The pilot's small video camera has to hang under the quadcopter's nose, low enough to look out beneath the survey camera. Design what holds it.

Datum: aircraft's centre, x forward, on the belly's underside.
- Fixing: two M3 screws go up through the belly at (72, ±18).
- Lead: comes down through a 9 mm hole at x 70, with a plug of 6.3 × 4.2 mm on it. It plugs into the camera's back from outside.
- Camera: 19 mm wide and high, 11 mm deep, 8 g. It is held by M2 screws in its sides, on an axis at x 63, z -54.5, and looks 5° upward. The angle is set at assembly.

Tall grass and careless hands may push sideways on the camera with 20 N. Spray and mud reach it. We build 100 a year, and a broken one should be cheap to replace.

I make the holder a hollow strut, so that the lead hangs inside it, out of the grass. A raked tube with a foot and a yoke would be several pieces in metal; printed in PA12 it is one, and cheap to replace.

The bore is a 12 × 9 mm slot, in line with the belly's hole, and passes the plug. With 1.5 mm walls the strut measures 15 × 12 mm. It leans 7 mm back on its way down, from the hole to the camera.

The foot is 44 mm wide and 3 mm thick, with a 1.2 mm fillet round the strut's root.

Two 2 mm cheeks hold the camera with 0.1 mm of play a side. Round 2.4 mm holes let it be tilted before its screws are tightened. The back stays open for the plug.

The cheeks are the weakest part. Under 20 N sideways each takes 10 N at 20 mm, about 18 MPa of the material's 48.

The model, in build123d:

```python
"""Video pylon. A hollow strut under the belly, with the lead inside and a yoke for the pilot's camera; z = 0 on the pan, under the aircraft's centre."""

from build123d import *

M2_CLEAR = 2.4
M3_CLEAR = 3.4
ARM_Z = 130
TUBE = 20
PLATE_T = 2
LOWER_Z = ARM_Z - TUBE / 2 - PLATE_T
NOSE_POSTS = [(72, side * 18) for side in (1, -1)]
PAN_H = 3.5
BELLY_Z = LOWER_Z - PAN_H
CHEEK_T = 2
VIDEO_X = 63
VIDEO_Z = 60
VIDEO_WAY_X = 70
VIDEO_WAY_D = 9
PYLON_L, PYLON_WALL, PYLON_FOOT, PYLON_FOOT_W, PYLON_BLEND, YOKE_Z, YOKE_T = 15, 1.5, 3, 44, 1.2, 80, 2.5
VIDEO_W = 19
VIDEO_PLAY = 0.1
VIDEO_EAR_D = 9
UP = (Align.CENTER, Align.CENTER, Align.MIN)

yoke, pivot, width = YOKE_Z - BELLY_Z, VIDEO_Z - BELLY_Z, VIDEO_WAY_D + 2 * PYLON_WALL
cheek_y = VIDEO_W / 2 + VIDEO_PLAY + CHEEK_T / 2
rake = Vector(VIDEO_X - VIDEO_WAY_X, 0, yoke)
with BuildPart() as part:
    with BuildSketch() as foot:
        with Locations((VIDEO_WAY_X, 0)):
            RectangleRounded(PYLON_L + 4, PYLON_FOOT_W, 7)
        with Locations(*NOSE_POSTS):
            Circle(M3_CLEAR / 2, mode=Mode.SUBTRACT)
    extrude(foot.sketch, amount=-PYLON_FOOT)
    with BuildSketch() as strut:
        with Locations((VIDEO_WAY_X, 0)):
            SlotOverall(PYLON_L, width)
    extrude(strut.sketch, amount=rake.length, dir=rake.normalized())
    fillet(part.faces().filter_by(Plane.XY).sort_by(Axis.Z)[1].inner_wires().sort_by(SortBy.LENGTH)[-1].edges(), PYLON_BLEND)
    with Locations((VIDEO_X, 0, yoke)):
        Box(PYLON_L + 2, 2 * cheek_y + CHEEK_T, YOKE_T, align=UP)
    with BuildSketch(Plane.XZ.offset(cheek_y), Plane.XZ.offset(-cheek_y)) as cheeks:
        with Locations((VIDEO_X, pivot)):
            root, ear = PYLON_L / 2 + 1, VIDEO_EAR_D / 2
            Polygon((-ear, 0), (ear, 0), (root, yoke - pivot), (-root, yoke - pivot), align=None)
            Circle(ear)
            Circle(M2_CLEAR / 2, mode=Mode.SUBTRACT)
    extrude(cheeks.sketch, amount=CHEEK_T / 2, both=True)
    with BuildSketch() as bore:
        with Locations((VIDEO_WAY_X, 0)):
            SlotOverall(PYLON_L - 2 * PYLON_WALL, VIDEO_WAY_D)
    extrude(bore.sketch, amount=rake.length, dir=rake.normalized(), mode=Mode.SUBTRACT)

result = part.part
```
